We need the chassis-side wall of a tracked robot module, 600 a year, for indoor steps and 1,030 N shocks. In mm from the middle axle and below the top edge, it holds 9.5 mm axles at (-351.5, 68.6), (±228.6, 94.7), (0, 98.7) and sliding over (343 to 361, 68.6), and 1/4 in cross-member screws at (-355.6/-50.8/203.2/355.6, 12.9), (-304.8, 89.2), (101.6/152.4, 107.2), (304.8, 95.5) and (±405.2, 37.3). About x = -113.7 a gearbox brings 22.2 and 28.6 mm bearings at depths 39 and 79.5, 10-32 screws at (±31.7, 9) and (±38.6, 97.8), pins 6 mm further out, and motor ends at (±38.8, 26/51.4/76.8) and (±55.6, 109.4); chassis screws come at 50.8 mm (1/4 in) and 25.4 mm (#10) pitch, a chain enters from below, 3 mm inside the wall, and a tensioner between the last two axles is turned through it.

Nearly everything here is a hole in one plane, so I laser-cut 3.175 mm sheet and stiffen it with two bends. 5052-H32 takes an inside radius equal to its thickness. The top flange turns inward. The lower one turns toward the chassis, because inward it would shut the chain's way in. Both have #10 holes at 25.4 mm.

The gearbox needs better places than a laser gives, so its two seats, 22.25 and 28.6 mm with a small lead-in, are routed in one set-up with its screw and pin holes. Shallow 10 mm spot faces let the screw heads lie flat beside the top bend. Eight 9.5 mm holes clear the motor ends.

The last axle gets a level slot 9.8 mm wide. A second slot, at 102 degrees, crosses the tensioner squarely, so a wrench can turn its body. The 1/4 in rows stop at the gearbox, and only the upper one goes on beyond it, over the chain. The lower row would have holes there at (-355.6, 28.6), (-304.8, 28.6), (-254, 28.6) and (-203.2, 28.6): the taut chain's links pass 2.4, 4.3, 6.7 and 9.0 mm from these places, and the corners of a 1/4 in nut reach 6.4 mm. It would strike the chain at the first two. At the other two it would have under 0.3 and 2.6 mm to spare, and a slack chain can swing about 4 mm above its taut line there. The lower edge rises toward both ends, to clear steps.

CAD program (CadQuery, mm):

```python
"""Inner plate. Its top flange turns toward the belt, its foot toward the chassis."""

from math import cos, degrees, radians, sin, sqrt
import cadquery as cq

SHEET, BEND_R, BEND_K = 3.175, 3.175, 0.38
PLATE_L = 825.5
PLATE_H = 124.5
FLANGE_W, FOOT_L = 18, 457.2
NO_10_HOLE_D, FLANGE_PITCH = 5.1, 25.4  # a free fit for a #10 screw
FLANGE_HOLE_IN = 12.2
INNER_TOP_HOLES = 30
FOOT_HOLES = 18
CORNER_R, TIP_R, KNEE_R = 3, 2, 6
NOTCH_W, NOTCH_LEVEL, NOSE_LEVEL = 27, -29, -68.5
KNEE = (355.6, -94.5)
RAMP_END_X = 243  # from here the ramp runs on into the lower bend
RAMP_CORNER_R = 1.6  # where the ramp meets the lower flange
SCREW_HOLE_D, AXLE_HOLE_D, KEY_HOLE_D = 6.6, 9.8, 9.5
STATION_PITCH, STATIONS, ROW_1, ROW_2 = 50.8, 15, -12.9, -28.6
GRID_PITCH, GRID_HOLES = 15.875, 3
WINDOW_AT, WINDOW_SIZE, WINDOW_R = (70, -83.2), (26, 51.4), 2
WRENCH_SLOT_AT, WRENCH_SLOT_L, WRENCH_SLOT_W, WRENCH_SLOT_ANGLE = (274.5, -63.7), 68.5, 9.5, 102
NOSE_STANDOFF = (405.2, -37.3)
UPPER_STANDOFF_STATIONS = (0, 6, 11, 14)
LOWER_STANDOFFS = [(-304.8, -89.2), (101.6, -107.2), (152.4, -107.2), (304.8, -95.5)]
INPUT_LEVEL, CLUSTER_LEVEL, CLUSTER_SEAT_D, INPUT_SEAT_D = -79.5, -39, 22.25, 28.6
GEARBOX_SCREWS, GEARBOX_PIN_OUT, GEARBOX_PIN_D = [(31.7, -9), (38.6, -97.8)], 6, 3.8
SPOT_FACE_D, SPOT_FACE_DEPTH = 10, 0.2
COLUMN_X, COLUMN_LEVELS, LOW_HOLE = 38.8, (-26, -51.4, -76.8), (55.6, -109.4)
END_LEVEL, ROAD_LEVEL, CENTRE_DROP = -68.6, -94.7, 4
DRIVE_X, ROAD_X, TENSION_SLOT_X = -351.5, 228.6, (343, 361)
EDGE = 0.3
CHAIN_PITCH = 9.525
CHAIN_LINKS = 72
CHAIN_SLACK = 0.1  # the chain has no tensioner: the centres are this much closer than the chain asks, and a new chain sags by 2% of its span
SPROCKET_TEETH = 22
BEND_OUT, NEUTRAL_R = BEND_R + SHEET, BEND_R + BEND_K * SHEET
RAMP_IN_BEND = (RAMP_END_X - FOOT_L / 2) * (KNEE[1] + PLATE_H - BEND_OUT) / (KNEE[0] - RAMP_END_X)
CHAIN_RUN = (CHAIN_LINKS - SPROCKET_TEETH) // 2
INPUT_X = DRIVE_X + sqrt((CHAIN_RUN * CHAIN_PITCH - CHAIN_SLACK) ** 2 - (INPUT_LEVEL - END_LEVEL) ** 2)
INPUT = (INPUT_X, INPUT_LEVEL)
AXLES = [(DRIVE_X, END_LEVEL), (-ROAD_X, ROAD_LEVEL), (0, ROAD_LEVEL - CENTRE_DROP), (ROAD_X, ROAD_LEVEL)]
STATION_X = [(k - STATIONS // 2) * STATION_PITCH for k in range(STATIONS)]
STANDOFFS = [(STATION_X[k], ROW_1) for k in UPPER_STANDOFF_STATIONS] + LOWER_STANDOFFS + [(s * NOSE_STANDOFF[0], NOSE_STANDOFF[1]) for s in (-1, 1)]


def polar(centre, radius, angle):
    return centre[0] + radius * cos(radians(angle)), centre[1] + radius * sin(radians(angle))


def web_corners():
    """The right half of a plate's web, from the top bend to the lower one: (x, level, corner radius)."""
    nose = PLATE_L / 2
    return [(nose - NOTCH_W, -BEND_OUT, 0), (nose - NOTCH_W, NOTCH_LEVEL, TIP_R), (nose, NOTCH_LEVEL, CORNER_R),
            (nose, NOSE_LEVEL, CORNER_R), (*KNEE, KNEE_R), (RAMP_END_X, BEND_OUT - PLATE_H, 0)]


def beside_input(x, level, d):
    return [(INPUT_X + s * x, level, d) for s in (-1, 1)]


def shared_holes():
    """(x, level, diameter) of the holes for the cross-member screws and the four fixed axles."""
    return [(*at, SCREW_HOLE_D) for at in STANDOFFS] + [(*at, AXLE_HOLE_D) for at in AXLES]


def inner_holes():
    free = [k for k, x in enumerate(STATION_X) if abs(x - INPUT_X) > STATION_PITCH]
    return (shared_holes()
            + [(STATION_X[k], ROW_1, SCREW_HOLE_D) for k in free if k not in UPPER_STANDOFF_STATIONS]
            # The lower row keeps to one side of the input: on the other, its nuts would meet the chain
            + [(STATION_X[k], ROW_2, SCREW_HOLE_D) for k in free if STATION_X[k] > INPUT_X]
            + [(s * (ROAD_X - i * GRID_PITCH), ROAD_LEVEL + j * GRID_PITCH, SCREW_HOLE_D) for s in (-1, 1) for i in range(GRID_HOLES) for j in range(GRID_HOLES) if i or j]
            + [hole for level in COLUMN_LEVELS for hole in beside_input(COLUMN_X, level, KEY_HOLE_D)]
            + beside_input(*LOW_HOLE, KEY_HOLE_D))


def gearbox_seats():
    return [(INPUT_X, CLUSTER_LEVEL, CLUSTER_SEAT_D), (*INPUT, INPUT_SEAT_D)]


def gearbox_screw_holes():
    return [hole for x, level in GEARBOX_SCREWS for hole in beside_input(x, level, NO_10_HOLE_D)]


def gearbox_pin_holes():
    return [hole for x, level in GEARBOX_SCREWS for hole in beside_input(x + GEARBOX_PIN_OUT, level, GEARBOX_PIN_D)]


SLOTS = [((sum(TENSION_SLOT_X) / 2, END_LEVEL), TENSION_SLOT_X[1] - TENSION_SLOT_X[0] + AXLE_HOLE_D, AXLE_HOLE_D, 0),
         (WRENCH_SLOT_AT, WRENCH_SLOT_L, WRENCH_SLOT_W, WRENCH_SLOT_ANGLE)]


def web_plate(holes):
    right = web_corners()
    corners = [(-x, y, r) for x, y, r in right] + right[::-1]
    web = cq.Workplane("XY").polyline([corner[:2] for corner in corners]).close().extrude(SHEET)
    for x, y, r in corners:
        if r:
            web = web.edges(cq.selectors.NearestToPointSelector((x, y, SHEET / 2))).fillet(r)
    for d in sorted({hole[2] for hole in holes}):
        web = web.cut(cq.Workplane("XY").pushPoints([hole[:2] for hole in holes if hole[2] == d]).circle(d / 2).extrude(SHEET))
    for centre, length, width, angle in SLOTS:
        web = web.cut(cq.Workplane("XY", origin=(*centre, 0)).slot2D(length, width, angle).extrude(SHEET))
    return web


def bend_section(x):
    centre = (0, BEND_OUT)
    return (
        cq.Workplane("YZ", origin=(x, 0, 0))
        .moveTo(0, 0)
        .threePointArc(polar(centre, BEND_OUT, -45), (BEND_OUT, BEND_OUT))
        .lineTo(BEND_R, BEND_OUT)
        .threePointArc(polar(centre, BEND_R, -45), (0, SHEET))
        .close()
    )


def flange(length, holes, corner_r):
    """A bend and its flange with a row of holes: it leaves the web (z = 0 to SHEET) at y = 0 and turns up to +z."""
    leaf = cq.Workplane("XY", origin=(0, BEND_R, BEND_OUT)).box(length, SHEET, FLANGE_W - BEND_OUT, centered=(True, False, False))
    drills = (
        cq.Workplane("XZ", origin=(0, 0, FLANGE_HOLE_IN))
        .rarray(FLANGE_PITCH, FLANGE_PITCH, holes, 1)
        .circle(NO_10_HOLE_D / 2)
        .extrude(-BEND_OUT)
    )
    return (
        bend_section(-length / 2)
        .extrude(length)
        .union(leaf)
        .edges("|Y and >Z")
        .fillet(corner_r)
        .cut(drills)
    )


def foot_flange():
    """The lower flange. At each end the ramp's edge winds on into the bend, and meets the flange's end in a radius."""
    straight, centre, steps = flange(FOOT_L, FOOT_HOLES, CORNER_R), (0, BEND_OUT), 4
    run, twist = RAMP_END_X - FOOT_L / 2, degrees(RAMP_IN_BEND / NEUTRAL_R)
    sections = []
    for k in range(steps + 1):
        angle, side = twist * k / steps, 2 * BEND_OUT
        square = [centre, polar(centre, side, angle - 90), polar(centre, side * sqrt(2), angle - 45), polar(centre, side, angle)]
        sections.append(cq.Workplane("YZ", origin=(RAMP_END_X - run * k / steps, 0, 0)).polyline(square).close().val())
    winding = cq.Workplane(obj=cq.Solid.makeLoft(sections))
    tail = bend_section(FOOT_L / 2).extrude(run).cut(winding)
    corner = polar(centre, BEND_R + SHEET / 2, twist - 90)
    left, right = [cq.selectors.NearestToPointSelector((s * FOOT_L / 2, *corner)) for s in (-1, 1)]
    return straight.union(tail).union(tail.mirror("YZ")).edges(left + right).fillet(RAMP_CORNER_R)


top = flange(PLATE_L - 2 * NOTCH_W, INNER_TOP_HOLES, TIP_R)
foot = foot_flange()
part = web_plate(inner_holes() + gearbox_screw_holes() + gearbox_pin_holes())
window = cq.Workplane("XY", origin=(*WINDOW_AT, SHEET / 2)).box(*WINDOW_SIZE, SHEET).edges("|Z").fillet(WINDOW_R)
part = part.cut(window)
for x, level, d in gearbox_seats():
    part = part.faces(">Z").workplane(origin=(x, level, SHEET)).cskHole(d, d + 2 * EDGE, 90)
part = part.union(top.rotate((0, 0, 0), (0, 1, 0), 180).translate((0, -BEND_OUT, SHEET)))
part = part.union(foot.rotate((0, 0, 0), (0, 0, 1), 180).translate((0, BEND_OUT - PLATE_H, 0)))
spot_faces = (
    cq.Workplane("XY", origin=(0, 0, SPOT_FACE_DEPTH))
    .pushPoints([hole[:2] for hole in gearbox_screw_holes()])
    .circle(SPOT_FACE_D / 2)
    .extrude(-BEND_R)
)

result = part.cut(spot_faces)
```
